Room air enters a clean bench through its top panel: up to 1,500 m³/h through two washable pads. The panel also carries a front cover of about 20 kg.

Datum: middle of the front edge, top surface; x right, y back, z up, in mm.

- Side walls: inner faces x ±898.8; front returns reach in to ±850, rear returns to ±875. Depth 747.
- Pads 620 × 360 lie on top at (±400, 460) and must not be sucked in. Their covers take M4 at ±250, ±192 from each pad's centre.
- An inner wall meets the underside at y 200 to 225; air enters only behind it.
- Hinges: M4 at y 20, 20 either side of x 0 and ±865.
- Back panel: M4 at x 0, ±296, ±592, z −12.5.
- Two 10 mm rods pass at (±250, 60).
- Cables pass the front at x 290 and 700, z −25, in 20 mm grommets; 6.4 mm tie holes at y 90 behind them.

Quantity: 400 a year.

Air, hinges and four walls meet in this panel, so I fold it as a shallow tray from 1.2 mm DC01 sheet, laser-cut first. All flanges turn down: 50 mm at the front, where the cable grommets need height, and 25 mm at the sides and rear.

One large opening would let the pad sag into the suction. Each pad therefore lies on a grid of twelve openings, 138 × 102 mm, with 12 mm bars between. The grid measures 588 × 330 mm, so the pad bears on at least 15 mm of sheet all round. Twelve openings give 0.169 m²; half the flow, 0.208 m³/s, passes at about 1.2 m/s.

The rod holes are 11 mm, so the 10 mm rods can be dropped in from above. Nineteen 5.4 mm holes take M4 clinch nuts, because the sheet is too thin to tap.

The model, in CadQuery:

```python
"""Roof."""

import cadquery as cq

WIDTH, DEPTH = 1800, 747
T = 1.2
LIP = 25
BEND_R = 2                                 # inside radius of the bends
BEND = BEND_R + T
POST_W = 50
OUTER_X, INNER_X = WIDTH / 2, WIDTH / 2 - POST_W
HINGE_X = 865
BACK_PITCH = 296
PREFILTER, PREFILTER_X, PREFILTER_Y = (620, 360, 15), 400, 460
SASH_Y = -6
WIND_R = 28
TUBE_Y = SASH_Y + WIND_R
ROD_D = 10
ROD_AT = [(-250, 10), (250, 10)]
CLINCH_HOLE = {3: 4.2, 4: 5.4, 5: 6.4, 6: 8.7}
GROMMET_HOLE = 20
BARB_HOLE = 6.4
SIDES = (1, -1)


def corners(dx, dy):
    return [(i * dx / 2, j * dy / 2) for i in SIDES for j in SIDES]


def spread(places, points):
    return [(x + dx, y + dy) for x, y in places for dx, dy in points]


# The roof is modelled upside down, with its outer face on z = 0 and its flanges up
HINGES, LEAF_HOLES = [(i * HINGE_X, 0) for i in (-1, 0, 1)], [(-20, 20), (20, 20)]
GRILLES = [(s * PREFILTER_X, PREFILTER_Y) for s in SIDES]
RODS = spread([(0, TUBE_Y + WIND_R)], ROD_AT)
GRILLE_HOLES = corners(PREFILTER[0] - 120, PREFILTER[1] + 24)
BACK_ROW = [(i * BACK_PITCH, LIP / 2) for i in range(-2, 3)]
MAINS_X, LINK_X = 700, 290
LEADS = (-MAINS_X, -LINK_X)


def folded(plane, height, reach, length):
    """Sheet with a flange of the given height at the plane's origin, centred along the normal."""
    return (
        cq.Workplane(plane)
        .moveTo(0, height)
        .lineTo(0, BEND)
        .tangentArcPoint((BEND, 0), relative=False)
        .lineTo(reach, 0)
        .lineTo(reach, T)
        .lineTo(BEND, T)
        .tangentArcPoint((T, BEND), relative=False)
        .lineTo(T, height)
        .close()
        .extrude(length / 2, both=True)
    )


def pan(front, rear):
    """A shelf between the sides, flanged all round; front and rear are the heights of those flanges."""
    x = OUTER_X - T
    y0, y1 = BEND, DEPTH - BEND - 0.4
    side_plane = cq.Plane(origin=(-x, (y0 + y1) / 2, 0), xDir=(1, 0, 0), normal=(0, -1, 0))
    rear_plane = cq.Plane(origin=(0, DEPTH, 0), xDir=(0, -1, 0), normal=(-1, 0, 0))
    return (
        folded(side_plane, LIP, x, y1 - y0)
        .mirror("YZ", union=True)
        .union(folded(cq.Plane.named("YZ"), front, LIP, 2 * (INNER_X - 0.2)))
        .union(folded(rear_plane, rear, LIP, 2 * (OUTER_X - LIP - 0.2)))
    )


def holes(points, d, plane="XY", origin=(0, 0, 0)):
    return cq.Workplane(plane, origin=origin).pushPoints(points).circle(d / 2).extrude(4, both=True)


grille_openings = (
    cq.Workplane("XY")
    .pushPoints(spread(GRILLES, [(150 * (i - 1.5), 114 * j) for i in range(4) for j in (-1, 0, 1)]))
    .rect(138, 102)
    .extrude(4, both=True)
)

roof = (
    pan(2 * LIP, LIP)
    .cut(grille_openings)
    .cut(holes(RODS, ROD_D + 1))
    .cut(holes(BACK_ROW, CLINCH_HOLE[4], "XZ", (0, DEPTH, 0)))
    .cut(holes(spread(GRILLES, GRILLE_HOLES) + spread(HINGES, LEAF_HOLES), CLINCH_HOLE[4]))
    .cut(holes([(x, LIP) for x in LEADS], GROMMET_HOLE, "XZ"))
    .cut(holes([(x, 90) for x in LEADS], BARB_HOLE))
)

result = roof
```
